- Insulates the copper coils from the steel in each slot of a motor stator fed from a 300 V link.
- Slot, with radii from the shaft axis: 4.1 mm wide at its top, radius 49.5; it widens outward to a round bottom of 3.55 mm radius, centred at 66.5. Length 75 mm.
- Coils are laid in from the bore side. A separate cap then closes the slot, with its legs inside this part.
- Beyond each end of the stack the coil runs straight for 3.5 mm before it bends.
- The winding is class F and is varnished in place.
- 54,000 a year.

Copper needs a wall on three sides and a way in on the fourth, so the liner is a trough, open toward the bore. It follows the slot's sides and round bottom with 0.03 mm left for varnish, and its legs reach up to the slot's top, where the cap can lap them.

The material is 0.25 mm polyester film, faced with fleece that takes up the varnish. Thicker film would take room from the copper.

The liner is 81 mm long and stands out 3 mm at each end. That keeps the coil off the sharp edge of the end sheet and lengthens the surface path to the steel. It stops 0.5 mm before the coil starts to bend, so the bend doesn't tear it.

At 54,000 a year, a flat strip cut on a steel-rule die and bent hot over a form is quick and needs only simple tools.

CAD program (build123d, mm):

```python
"""Slot liner."""

import math
from build123d import *

STACK = 75
SLOTS = 36
SLOT_ANGLE = 360 / SLOTS
TOOTH_W = 4.5
SLOT_TOP = 49.5
SLOT_CENTRE = 66.5
LINER_T, CUFF, VARNISH = 0.25, 3, 0.03
LINER_TOP = SLOT_TOP + VARNISH


def polar(radius, angle):
    return radius * math.cos(math.radians(angle)), radius * math.sin(math.radians(angle))


def slot_half_width(radius, inset=0):
    """The teeth have parallel sides, so a slot widens outward."""
    half = math.radians(SLOT_ANGLE / 2)
    return radius * math.tan(half) - (TOOTH_W / 2 + inset) / math.cos(half)


def slot_radius(inset=0):
    return SLOT_CENTRE * math.sin(math.radians(SLOT_ANGLE / 2)) - TOOTH_W / 2 - inset


def slot_outline(top, inset=0):
    with BuildSketch() as outline:
        with BuildLine():
            x, y = polar(slot_radius(inset), 90 + SLOT_ANGLE / 2)
            Polyline((SLOT_CENTRE + x, y), (top, slot_half_width(top, inset)), (top, -slot_half_width(top, inset)), (SLOT_CENTRE + x, -y))
            CenterArc((SLOT_CENTRE, 0), slot_radius(inset), -90 - SLOT_ANGLE / 2, 180 + SLOT_ANGLE)
        make_face()
    return outline.sketch


with BuildPart() as liner:
    with BuildSketch(Plane.XY.offset(-CUFF)):
        add(slot_outline(LINER_TOP, VARNISH))
        add(slot_outline(LINER_TOP, VARNISH + LINER_T), mode=Mode.SUBTRACT)
    extrude(amount=STACK + 2 * CUFF)

result = liner.part
```
